One person tips a 70 kg garden machine back on its wheels and pulls it along by this part.

Datum: midway between the two lower bolts, 872 mm above the floor.
- It bears on two flat pads outside the hopper; their outer faces are 530 mm apart.
- Each pad has two M8 bolts, 64 mm apart, on a line that rises backward at 52 degrees. The lower bolt is level with the datum.
- The hopper's rolled lip, 528 mm across, stands 90 to 96 mm above the datum, and the part must pass outside it.
- Nothing may stand higher than 428 mm above the datum.
- Room for two gloved hands side by side.
- 250 N at the grip, in any fore-and-aft direction.
- Rain, and storage in a damp shed. Yearly number: 3,000.

A single U of S235 tube, 25 x 1.5 mm, gives a round grip and two arms without a weld. Both bends have a 55 mm radius, which leaves about 445 mm of straight grip. The grip's centreline lies 337 mm up the slope from the lower bolts, so the top is 278 mm above the datum.

The ends are pressed flat to 3 mm and drilled 9 mm for the bolts. The flat is flush with the tube's inner side, so the arms run straight up from the pads and pass the lip with 1 mm to spare; no crank is needed.

At the upper bolts 250 N x 0.273 m is 68 N m, or 34 N m an arm. The flat is 38 mm deep in that direction and sees 47 MPa, well below yield.

The tube is powder coated. A 3 mm hole under the grip vents it in the oven.

The model, in FreeCAD:

```python
"""Handle. In its own plane, from the lower bolts."""

import math
import FreeCAD as App
import Part
from FreeCAD import Vector

CLEAR = {4: 4.5, 6: 6.6, 8: 9, 12: 13}  # clearance holes
HOPPER_HALF = 253
HANDLE_D = 25
TUBE_WALL = 1.5
HANDLE_L = 337
HANDLE_R = 55
HANDLE_PITCH = 64
HANDLE_END = 14
PAD_T = 12
VENT_D = 3
HANDLE_HALF, HANDLE_FLAT, FLAT_T = HOPPER_HALF + PAD_T + HANDLE_D / 2, HANDLE_PITCH + HANDLE_END, 2 * TUBE_WALL
HANDLE_ROUND = HANDLE_FLAT + 1.2 * HANDLE_D


def pressed_end(d, thick, wide):
    """The room of a tube's end along y, from its pressed flat, which is flush with the side toward -x, to the round."""
    x, y, r = wide / 2, thick / 2, thick / 8
    m = r * (1 - math.sqrt(0.5))

    def flat(across, up):
        return Vector(TUBE_WALL - HANDLE_D / 2 + up, HANDLE_FLAT, across)

    def at(angle):
        a = math.radians(angle)
        return Vector(d / 2 * math.sin(a), HANDLE_ROUND, d / 2 * math.cos(a))

    lips = [
        Part.LineSegment(flat(x, r - y), flat(x, y - r)).toShape(),
        Part.Arc(flat(x, y - r), flat(x - m, y - m), flat(x - r, y)).toShape(),
        Part.LineSegment(flat(x - r, y), flat(r - x, y)).toShape(),
        Part.Arc(flat(r - x, y), flat(m - x, y - m), flat(-x, y - r)).toShape(),
        Part.LineSegment(flat(-x, y - r), flat(-x, r - y)).toShape(),
        Part.Arc(flat(-x, r - y), flat(m - x, m - y), flat(r - x, -y)).toShape(),
        Part.LineSegment(flat(r - x, -y), flat(x - r, -y)).toShape(),
        Part.Arc(flat(x - r, -y), flat(x - m, m - y), flat(x, r - y)).toShape(),
    ]
    arcs = []
    for a in range(0, 360, 90):
        arcs.append(Part.Arc(at(a - 8), at(a), at(a + 8)).toShape())
        arcs.append(Part.Arc(at(a + 8), at(a + 45), at(a + 82)).toShape())

    faces = [Part.Face(Part.Wire(edges)) for edges in (lips, arcs)]
    faces += [Part.makeRuledSurface(lip, arc) for lip, arc in zip(lips, arcs)]
    return Part.Solid(Part.Shell(faces))


wide = math.pi * (HANDLE_D - TUBE_WALL) / 2 + TUBE_WALL
end = Part.makeBox(
    FLAT_T, HANDLE_FLAT + HANDLE_END, wide, Vector(-HANDLE_D / 2, -HANDLE_END, -wide / 2)
)
end = end.makeFillet(FLAT_T / 8, [e for e in end.Edges if e.BoundBox.YLength > 1])
for y in (0, HANDLE_PITCH):
    end = end.cut(Part.makeCylinder(CLEAR[8] / 2, 2 * HANDLE_D, Vector(-HANDLE_D, y, 0), Vector(1, 0, 0)))
neck = pressed_end(HANDLE_D, FLAT_T, wide).cut(pressed_end(HANDLE_D - 2 * TUBE_WALL, 0.2, wide - FLAT_T))
side = end.fuse(neck).translated(Vector(HANDLE_HALF, 0, 0))

bend = HANDLE_R * (1 - math.sqrt(0.5))
p1 = Vector(HANDLE_HALF, HANDLE_ROUND, 0)
p2 = Vector(HANDLE_HALF, HANDLE_L - HANDLE_R, 0)
p3 = Vector(HANDLE_HALF - HANDLE_R, HANDLE_L, 0)
p4 = Vector(HANDLE_R - HANDLE_HALF, HANDLE_L, 0)
p5 = Vector(-HANDLE_HALF, HANDLE_L - HANDLE_R, 0)
p6 = Vector(-HANDLE_HALF, HANDLE_ROUND, 0)
path = Part.Wire([
    Part.LineSegment(p1, p2).toShape(),
    Part.Arc(p2, Vector(HANDLE_HALF - bend, HANDLE_L - bend, 0), p3).toShape(),
    Part.LineSegment(p3, p4).toShape(),
    Part.Arc(p4, Vector(bend - HANDLE_HALF, HANDLE_L - bend, 0), p5).toShape(),
    Part.LineSegment(p5, p6).toShape(),
])
outer, inner = [
    path.makePipeShell([Part.Wire([Part.makeCircle(radius, p1, Vector(0, 1, 0))])], True, False)
    for radius in (HANDLE_D / 2, HANDLE_D / 2 - TUBE_WALL)
]
result = outer.cut(inner)
result = result.fuse(side)
result = result.fuse(side.rotated(Vector(0, 0, 0), Vector(0, 1, 0), 180))
# vent for the coating oven
result = result.cut(Part.makeCylinder(VENT_D / 2, HANDLE_D, Vector(0, HANDLE_L, 0), Vector(0, 0, -1)))
Part.show(result)
```
